Light returning from a prism rises out of a telescope body and must reach two detectors. Coordinates: z up from the line of sight, y backward from the tilt axis, x sideways.

The beam rises at x = 0, y = -5. A 10 mm cube, centred at z = 44, sends one colour (690 nm) backward and lets the other (850 nm) go on up. Each comes to focus 53.4 mm from the line of sight, measured along its path. The detectors are cans 9.96 mm across, their chips 1.5 behind the front. Each needs 1.4 mm of focusing movement toward the cube, and the whole unit about 0.4 mm sideways each way for centring.

The body's top face is at z = 31.5, with M2.5 threads at x = ±25.6, y = -10.5 and 6.5. A 1.6 mm circuit board lies on it, with a 13 mm square window round the beam, and cut away beyond x = ±22.2 from y = -14.8 to 10.8; leave 3 mm above it. The cap's roof is at z = 65. Stray light spoils the signal. 1,000 a year.

The board lies between the beam and any support, so the part is a bridge: two legs in the board's cut-outs, a deck from z = 37 to 40, and a tower 18 mm wide up to z = 56. The deck clears the board by 3.9 mm.

The cube goes up into a pocket from below, 10.1 mm across its seating faces and lengthened sideways, so a round cutter can leave its corner radii clear of the glass. Its roof at z = 49 sets the height.

Chips at 53.4 put the upper can's front at z = 51.9 and the rear one's at y = 2.9. Both 10 mm bores go 1.4 deeper, which is the focusing movement. Light reaches them through 6 mm holes.

The screw holes are 3.4 mm for M2.5, so the stand slides 0.45 mm each way before it is tightened.

It is milled from 6061-T6, which keeps pocket and bores true to each other, and anodised black against stray light. The black must be coloured in with metal salts, as the usual organic dyes reflect strongly at 850 nm.

The part in CadQuery (millimetres):

```python
"""Receiver stand."""

import cadquery as cq

SIDES = (1, -1)

BODY_Z = 31.5
PRISM_Y = -5
SMALL_CUBE = 10
CUBE_POCKET = (14, 10.1, 1.9)  # width, depth, corner radius
LIGHT_HOLE = 6
ECHO_PATH = 53.4
PARTING_Z = 44
CAN_D = 10
DIODE_DEPTH = 1.5
CAN_SLIDE = 1.4
RECEIVER_Y, TRACKER_Z = PRISM_Y + ECHO_PATH - PARTING_Z - DIODE_DEPTH, ECHO_PATH - DIODE_DEPTH
STAND_X, STAND_Y, STAND_Z = (9, 23, 28.3), (-14, 10), (37, 40, 56)  # tower, inside and outside of the legs; underside and top of the deck, top of the tower
STAND_SCREWS, STAND_HOLE = [(side * 25.6, y) for y in (STAND_Y[0] + 3.5, STAND_Y[1] - 3.5) for side in SIDES], 3.4

(tower, inside, outside), (front, rear), (under, deck, top) = STAND_X, STAND_Y, STAND_Z

half = [(inside, under), (inside, BODY_Z), (outside, BODY_Z), (outside, deck), (tower, deck), (tower, top)]
stand = (
    cq.Workplane("XZ", origin=(0, rear, 0))
    .polyline(half + [(-x, z) for x, z in reversed(half)])
    .close()
    .extrude(rear - front)
)

width, depth, radius = CUBE_POCKET
cube_pocket = (
    cq.Workplane("XY", origin=(0, PRISM_Y, under))
    .rect(width, depth)
    .extrude(PARTING_Z + SMALL_CUBE / 2 - under)
    .edges("|Z")
    .fillet(radius)
)

stand = (
    stand.cut(cube_pocket)
    # upward
    .copyWorkplane(cq.Workplane("XY", origin=(0, 0, top)))
    .pushPoints([(0, PRISM_Y)])
    .cboreHole(LIGHT_HOLE, CAN_D, top - TRACKER_Z + CAN_SLIDE, top - under)
    # backward
    .copyWorkplane(cq.Workplane("ZX", origin=(0, rear, 0)))
    .pushPoints([(PARTING_Z, 0)])
    .cboreHole(LIGHT_HOLE, CAN_D, rear - RECEIVER_Y + CAN_SLIDE, rear - PRISM_Y)
    .copyWorkplane(cq.Workplane("XY", origin=(0, 0, deck)))
    .pushPoints(STAND_SCREWS)
    .hole(STAND_HOLE, deck - BODY_Z)
)

result = stand
```
